- Stands on a robot's foot and holds the rear bearing of the ankle's roll axis. A servo holds the front end.
- Datum: the roll axis.
- Bearing: 8 x 16 x 5 mm, already on its journal. Its outer ring must be free to slide 0.8 mm along the axis, because the servo alone places the ankle lengthwise.
- Foot plate: its top is 75.65 mm below the axis. Two M3 screws come up through it at 33 mm to either side, and two 3 mm pins stand 3.5 mm out of it at 39.5 mm to either side, all in one line across the foot.
- Both bearings of the axis must line up after every rebuild.
- Load: about 430 N, up or down, at the bearing, when the robot lands on its heel with the ankle at stall.
- Indoor use; mass matters.
- 80 a year.

The load lies in the plane of a plate across the foot, so I cut the upright by laser from 6.35 mm 6061. An A-shape leads 430 N straight down two legs to the screws. The window between the legs and the arch under them take out idle metal.

Alignment decides the machining. The bearing's seat is bored to 16.012 mm, a sliding fit, and 5 mm deep, with a 1.35 mm lip behind it. The bearing starts 0.8 mm out of the seat and so has that much float.

The feet are milled square and to height from the axis. One pin enters a round hole and the other a slot that points at it, so the first places the upright and the second only keeps it square. The screws' M3 threads run 10.5 mm up into the feet, in the middle of the plate's thickness.

CAD program (CadQuery, mm):

```python
"""Rear upright. Carries the second bearing of the ankle's roll axis, which is z here; y is up, and the bearing goes in from +z."""

import cadquery as cq

ANKLE_Z = 84
PLATE = 6.35
THREAD, PITCH = 3, 0.5
THREAD_DEPTH = 10.5
LEAD_IN = 0.4
DOWEL = 3
EASY = 0.03
SLOT_PLAY = 0.6  # where a second pin or a shoulder already places a piece, the pin's hole is a slot, this much longer than wide
SERVO_TAIL = 64
BEARING_OUTSIDE, BEARING_WIDTH = 16, 5  # 688
SOLE = 2
FOOT_TOP = SOLE + PLATE
UPRIGHT_SCREW_X, UPRIGHT_DOWEL_X, UPRIGHT_PIN = 33, 39.5, 3.5  # the pins stand so far out of the foot plate
UPRIGHT_HEIGHT = ANKLE_Z - FOOT_TOP
MOUNT_HALF, UPRIGHT_HALF = 27, 43  # half the arch's width between the feet, and half the width over them
UPRIGHT_BASE = [(MOUNT_HALF, -SERVO_TAIL - 1, 4), (MOUNT_HALF, -UPRIGHT_HEIGHT), (UPRIGHT_HALF, -UPRIGHT_HEIGHT), (UPRIGHT_HALF, -68, 6)]
REAR_UPRIGHT_TOP = [(11, 14, 13)]
REAR_UPRIGHT_WINDOW = [(26, -53, 4), (11, -17, 6)]
IDLER_SEAT = BEARING_OUTSIDE + 0.012


def outline(corners):
    """A plate with rounded corners: x, y and, where it has one, the corner's radius."""
    body = cq.Workplane("XY").polyline([c[:2] for c in corners]).close().extrude(PLATE)
    for x, y, *radius in corners:
        if radius:
            corner = cq.selectors.NearestToPointSelector((x, y, PLATE / 2))
            body = body.edges("|Z").edges(corner).fillet(radius[0])
    return body


def symmetric(half):
    """Completes the corners of an outline's +x half."""
    return [*half, *((-c[0], *c[1:]) for c in half[::-1])]


upright = outline(symmetric(UPRIGHT_BASE + REAR_UPRIGHT_TOP)).cut(outline(symmetric(REAR_UPRIGHT_WINDOW)))

upright = (
    upright.copyWorkplane(cq.Workplane("XY", origin=(0, 0, PLATE)))
    .pushPoints([(0, 0)])
    .hole(BEARING_OUTSIDE - 3)
    .pushPoints([(0, 0)])
    .cskHole(IDLER_SEAT, IDLER_SEAT + 2 * LEAD_IN, 90, depth=BEARING_WIDTH)  # 688 bearing, H7
)

# Blind holes are drilled four pitches deeper than their thread.
# For two dowels: a round hole places the piece, and a slot that points at it only clocks it.
screws = [(-UPRIGHT_SCREW_X, 0), (UPRIGHT_SCREW_X, 0)]
upright = (
    upright.copyWorkplane(cq.Workplane("XZ", origin=(0, -UPRIGHT_HEIGHT, PLATE / 2)))
    .pushPoints(screws)
    .hole(THREAD - PITCH, THREAD_DEPTH + 4 * PITCH)
    .pushPoints(screws)
    .hole(THREAD, THREAD_DEPTH)
    .pushPoints([(-UPRIGHT_DOWEL_X, 0)])
    .hole(DOWEL + EASY, UPRIGHT_PIN + 1)
    .pushPoints([(UPRIGHT_DOWEL_X, 0)])
    .slot2D(DOWEL + EASY + SLOT_PLAY, DOWEL + EASY)
    .cutBlind(-(UPRIGHT_PIN + 1))
)

result = upright
```
